In a truck's drive wheel, a motor pinion must turn a countershaft at one fifth of its speed, 45 mm away. The pinion has 12 teeth of module 1.25, shifted by +0.4. The countershaft's seat is 15.03 mm with a 5 x 12 mm key, 3 mm deep in the shaft, between two bearing rings 15 mm apart. Counting from the first ring, the pinion's teeth run from 0 to 16 mm. A fixed housing face lies at 0, and the housing wall 42 mm from the countershaft's axis. The countershaft carries 10.5 N m at 600 rpm in normal running and 34 N m in an emergency stop, in grease. 3,000 gears are needed yearly.

One fifth of the speed means 60 teeth, and a shift of -0.4 keeps the centres at exactly 45 mm. The tip circle is then 76.5 mm, inside the housing wall.

The teeth are 14 mm wide and lie within the pinion's width. In an emergency stop they carry 34/0.0375 = 907 N. The hub is 15 mm long and fills the space between the bearings. It stands 1 mm proud on one side, which keeps the teeth off the housing face.

A forged 16MnCr5 blank brings 3 mm hollows in both faces and leaves an 8 mm web. Teeth are hobbed and case-hardened, and the bore is ground afterwards to 15 mm for a 0.03 mm press fit. The key alone would see 34/0.0075 = 4.5 kN on about 7 x 2 mm, or 320 MPa, so the press fit has to share the torque.

The part in CadQuery (millimetres):

```python
"""Large gear, on the countershaft's axis. The first bearing ring and the housing face, at 0 in the brief, lie at z = 51 here."""

import math
import cadquery as cq

GEAR_KEY = (5, 12, 3)
KEY_TOP_PLAY = 0.3
LARGE_GEAR = (1.25, 60, -0.4)
BACKLASH = 0.08  # off each wheel's teeth
GEAR_Z = (52, 66)
GEAR_BORE = 15
GEAR_HUB_D = 24
GEAR_RIM_D = 62
GEAR_DISH = 3
CASE_FACE_Z = 51


def lean(height, draft):
    """What a diameter gains or loses by its draft."""
    return 2 * abs(height) * math.tan(math.radians(draft))


def tip_d(gear):
    module, teeth, shift = gear
    return module * (teeth + 2 + 2 * shift)


def half_section(outline):
    """The half section of a round piece, from its rows."""
    return [(d / 2, z) for d, z in outline]


def level(z):
    return cq.Workplane("XY", origin=(0, 0, z))


def flank(gear, inner_r, outer_r, thinner):
    """Radii and half angles of one involute tooth, from inner_r to outer_r."""
    module, teeth, shift = gear
    press = math.radians(20)
    base = module * teeth / 2 * math.cos(press)
    half = (math.pi / 2 + 2 * shift * math.tan(press) - thinner / module) / teeth + math.tan(press) - press
    rolls = [math.sqrt(max(r / base, 1) ** 2 - 1) for r in (inner_r, outer_r)]
    steps = [rolls[0] + (rolls[1] - rolls[0]) * k / 4 for k in range(5)]
    return [(base * math.hypot(1, t), half - t + math.atan(t)) for t in steps]


def toothed(sketch, gear, root_r, tip_r, thinner):
    """Draws the outline of a spur gear with a tooth on +x."""
    side, step = flank(gear, root_r, tip_r, thinner), 2 * math.pi / gear[1]
    at = lambda r, a: (r * math.cos(a), r * math.sin(a))
    foot, tip = side[0][1], side[-1][1]
    sketch = sketch.moveTo(*at(root_r, -foot))
    for k in range(gear[1]):
        mid = k * step
        sketch = (
            sketch.spline([at(r, mid - a) for r, a in side[1:]], includeCurrent=True)
            .threePointArc(at(tip_r, mid), at(tip_r, mid + tip))
            .spline([at(r, mid + a) for r, a in side[-2::-1]], includeCurrent=True)
            .threePointArc(at(root_r, mid + step / 2), at(root_r, mid + step - foot))
        )
    return sketch.close()


def tooth_gaps(gear, z0, z1):
    """What the hob takes out of a blank."""
    tip_r = tip_d(gear) / 2
    rim = level(z0).circle(tip_r + 0.5)
    return toothed(rim, gear, tip_r - 2.25 * gear[0], tip_r + 0.1, BACKLASH).extrude(z1 - z0)


def keyway_top(key, shaft_d):
    return shaft_d / 2 - key[2] + key[0] + KEY_TOP_PLAY


def keyway(key, shaft_d, z0, z1):
    """An open keyway on +x of the hub."""
    return level(z0).box(keyway_top(key, shaft_d), key[0], z1 - z0, centered=(False, True, False))


def gear_dish(face_z, way):
    """The forged hollow between the large gear's hub and rim, on the face that looks that way."""
    slope = lean(GEAR_DISH, 10)
    points = half_section([(GEAR_HUB_D - slope, face_z + way * GEAR_DISH), (GEAR_HUB_D + slope, face_z - way * GEAR_DISH),
                           (GEAR_RIM_D - slope, face_z - way * GEAR_DISH), (GEAR_RIM_D + slope, face_z + way * GEAR_DISH)])
    section = cq.Sketch().polygon(points + points[:1]).vertices("<Y" if way > 0 else ">Y").fillet(3)
    return cq.Workplane("XZ").placeSketch(section).revolve(360, (0, 0, 0), (0, 1, 0))


middle = (GEAR_HUB_D + GEAR_RIM_D) / 2
gear = (
    cq.Workplane("XZ")
    .polyline(half_section([(GEAR_BORE, CASE_FACE_Z), (middle, CASE_FACE_Z), (middle, GEAR_Z[0]), (tip_d(LARGE_GEAR), GEAR_Z[0]),
                            (tip_d(LARGE_GEAR), GEAR_Z[1]), (GEAR_BORE, GEAR_Z[1])]))
    .close()
    .revolve(360, (0, 0, 0), (0, 1, 0))
    # the ends of the bore and of the teeth
    .edges("%CIRCLE")
    .filter(lambda e: abs(e.radius() - middle / 2) > 0.1)
    .chamfer(0.5)
)
for z, way in zip(GEAR_Z, (-1, 1)):
    gear = gear.cut(gear_dish(z, way))
gear = gear.cut(tooth_gaps(LARGE_GEAR, CASE_FACE_Z, GEAR_Z[1] + 1))
gear = gear.cut(keyway(GEAR_KEY, GEAR_BORE, CASE_FACE_Z, GEAR_Z[1]))

result = gear
```
